In the strain-wave gear of an exoskeleton joint, eight M5 cap screws with heads 8.5 mm across hold a thin steel gear cup to the output hub; this part lies between the heads and the cup. Measured from the cup's inner face and axis, the cup's stiff boss is 32 mm across and lies flush with a 0.6 mm diaphragm, which flexes all the time and must not be pressed; the screws stand on a 24 mm circle, a 15.96 mm spigot rises 1.5 mm in the middle, and a spinning shaft ends 15.5 mm above the face. The joint passes up to 110 N m and runs in grease. Eighty are needed a year.

The screw heads reach 12 + 4.25 = 16.25 mm from the axis, past the boss's edge at 16. Straight on the cup they would press the diaphragm. A 2 mm washer lifts them clear.

It is 31.6 mm across, 0.2 mm inside the boss all round. The 5.2 mm holes let it shift only 0.1 mm on the screws, so it stays on the boss without a pilot. The 16.5 mm bore clears the spigot. The outer edge towards the diaphragm is rounded by 0.8 mm, so no sharp corner faces the part that flexes.

I turn it from 304 stainless bar, rounded edge first, part it off, drill the holes in a jig and chamfer them on the head side. It needs no coating that could flake into the grease. The tight spots are the lands beside each hole: 15.8 − 14.6 = 1.2 mm to the outer edge and 9.4 − 8.25 = 1.15 mm to the bore. On the face towards the cup the rounding leaves only 15 − 14.6 = 0.4 mm of the outer land flat.

The fillet under an M5 cap screw's head can be 5.7 mm across, 0.5 mm more than the hole. On a sharp-edged hole the head would ride on the edge, and the screw would lose preload as it beds in. So each hole has a 0.3 mm × 45° chamfer on the head side, to 5.8 mm; the lands there are 0.9 and 0.85 mm.

CAD program (FreeCAD, mm):

```python
"""Large cup washer. Stays within the flexspline's boss, and turns a rounded edge to its diaphragm."""

import FreeCAD as App
import Part
from FreeCAD import Vector
from math import cos, radians, sin

WASHER_T = 2
WASHER_R = 0.8

LARGE = dict(boss=32, boss_bore=16, boss_circle=24, boss_screws=8)


def polar(r, angle):
    return r * cos(radians(angle)), r * sin(radians(angle))


def circle_of(d, count, start=0):
    return [polar(d / 2, start + 360 * k / count) for k in range(count)]


def holes(shape, z, spots, d, depth, sink=0):
    """Holes into the face, countersunk to the diameter sink."""
    for x, y in spots:
        shape = shape.cut(Part.makeCylinder(d / 2, depth, Vector(x, y, z - depth)))
        if sink:
            sink_depth = (sink - d) / 2
            shape = shape.cut(Part.makeCone(d / 2, sink / 2, sink_depth, Vector(x, y, z - sink_depth)))
    return shape


def tube(bore, outside, z0, z1):
    base = Vector(0, 0, z0)
    return Part.makeCylinder(outside / 2, z1 - z0, base).cut(Part.makeCylinder(bore / 2, z1 - z0, base))


def boss_spots(d):
    return circle_of(d["boss_circle"], d["boss_screws"])


d = LARGE

washer = tube(d["boss_bore"] + 0.5, d["boss"] - 0.4, 0, WASHER_T)
outer_edge = [e for e in washer.Edges
              if e.BoundBox.ZMax < 0.01 and isinstance(e.Curve, Part.Circle) and e.Curve.Radius > d["boss_circle"] / 2]
washer = washer.makeFillet(WASHER_R, outer_edge)
washer = holes(washer, WASHER_T, boss_spots(d), 5.2, WASHER_T, 5.8)  # close holes centre it; their chamfer clears the fillet under a screw's head

result = washer
Part.show(result)
```
